A sextant's main mirror stands upright on the head of its swinging arm. Design the bracket that carries it.

1. Datum: pivot axis and the arm's top face; y points out of the mirror.
2. Mirror: 39 wide, 27 high, 3 mm thick, silvered on its back. The back lies at y = 1.6, the lower edge 3.5 mm above the arm.
3. The glass must not be bent, or the image suffers.
4. A sheet clip passes round mirror and bracket. Inside it is 40.4 mm wide and reaches 3.5 mm behind the mirror's back. Its screw presses forward on the bracket 14 mm above the mirror's lower edge.
5. The arm has M2.5 tapped holes at (±14, −7.5). Its head is a disc of 23.5 mm radius.
6. The mirror's lean must adjust by 1° with a screwdriver and then hold.
7. Salt spray; 200 a year.

I mill the bracket in one piece from brass bar, so no joint can shift between foot and mirror, and paint it black.

A flat wall would bend the glass wherever the two differ, so the glass touches three raised pads: one at each lower corner and one at top centre. They stand 0.3 mm proud of a wall 2.5 mm thick. Together that is 2.8 mm, which leaves 0.7 mm inside the clip. The clip's screw presses within the triangle of the pads, so the glass stays seated on all three.

For the lean, the foot rests on a ridge 0.5 mm high and 1.5 mm wide along its front edge. Two screws in 2.7 mm holes pull the foot down behind the ridge, and a third, tapped through at y = −15.5, pushes against the arm. Pulling against pushing locks the setting. The foot can drop 0.5 mm over the 24 mm behind the ridge, which is 1.2°.

CAD program (OpenSCAD, mm):

```openscad
// Index bracket.

$fn = 96;

CLEAR_2_5 = 2.7;  // clearance hole, ISO 273
INDEX_GLASS = [39, 3, 27];
INDEX_SILVER = 1.6;
// ridges and pads
FOOT_T = 3;
RIDGE = 0.5;
UPRIGHT_T = 2.5;
PAD = 0.3;
PAD_D = 2.5;
PAD_H = 5;
SHELF = FOOT_T + RIDGE;
CLIP_T = 0.6;
CLIP_ROOM = 0.7;
WIDE_CORNER = 2.6;
INDEX_PULL = [[-14, -7.5], [14, -7.5]];
INDEX_PUSH = [0, -15.5];
eps = 0.01;

half = INDEX_GLASS[0] / 2 + CLIP_ROOM + CLIP_T;
front = INDEX_SILVER + INDEX_GLASS[1] + CLIP_T;

// Points of an arc from a to b, without a; it bulges to the left for r > 0, to the right for r < 0.
function radius_arc(a, b, r) =
    let (
        d = b - a,
        s = sign(r),
        spread = asin(norm(d) / 2 / abs(r)),
        mid_angle = atan2(d[1], d[0]) + s * 90,
        centre = (a + b) / 2 - abs(r) * cos(spread) * [cos(mid_angle), sin(mid_angle)],
        steps = ceil($fn * spread / 180)
    )
    [for (i = [1 : steps])
        let (angle = mid_angle + s * spread * (1 - 2 * i / steps))
        centre + abs(r) * [cos(angle), sin(angle)]];

// The wall behind a glass, with three pads; z = 0 is the shelf.
module upright(glass) {
    w = glass[0];
    h = glass[2];

    translate([-(w + 1) / 2, -PAD - UPRIGHT_T, -eps])
        cube([w + 1, UPRIGHT_T, h + eps]);

    rotate([90, 0, 0])
        linear_extrude(PAD + eps) {
            // low pads
            difference() {
                translate([-(w + 1) / 2, 0])
                    square([w + 1, PAD_H]);
                gap(w - 2 * PAD_D, 2 * PAD_H);
            }
            // top pad
            translate([0, h - 1.5])
                circle(d = PAD_D);
        }
}

module gap(width, height) {
    hull()
        for (x = [-1, 1], y = [WIDE_CORNER, height - WIDE_CORNER])
            translate([x * (width / 2 - WIDE_CORNER), y])
                circle(r = WIDE_CORNER);
}

module foot() {
    difference() {
        linear_extrude(SHELF)
            polygon(concat(
                [[3.5, -20.5]],
                radius_arc([3.5, -20.5], [half - 7.5, -11.5], 9),
                radius_arc([half - 7.5, -11.5], [half, -4], -7.5),
                [[half, front], [-half, front], [-half, -4]],
                radius_arc([-half, -4], [7.5 - half, -11.5], -7.5),
                radius_arc([7.5 - half, -11.5], [-3.5, -20.5], 9)
            ));
        // leaves the ridge that it rocks on
        translate([-half - eps, front - 1.5 - 2 * half, -eps])
            cube([2 * (half + eps), 2 * half, RIDGE + eps]);
    }
}

difference() {
    union() {
        foot();
        translate([0, INDEX_SILVER, SHELF])
            upright(INDEX_GLASS);
    }
    for (p = INDEX_PULL)
        translate([p[0], p[1], -eps])
            cylinder(d = CLEAR_2_5, h = SHELF + 2 * eps);
    translate([INDEX_PUSH[0], INDEX_PUSH[1], -eps])
        cylinder(d = 2.5, h = SHELF + 2 * eps);
}
```
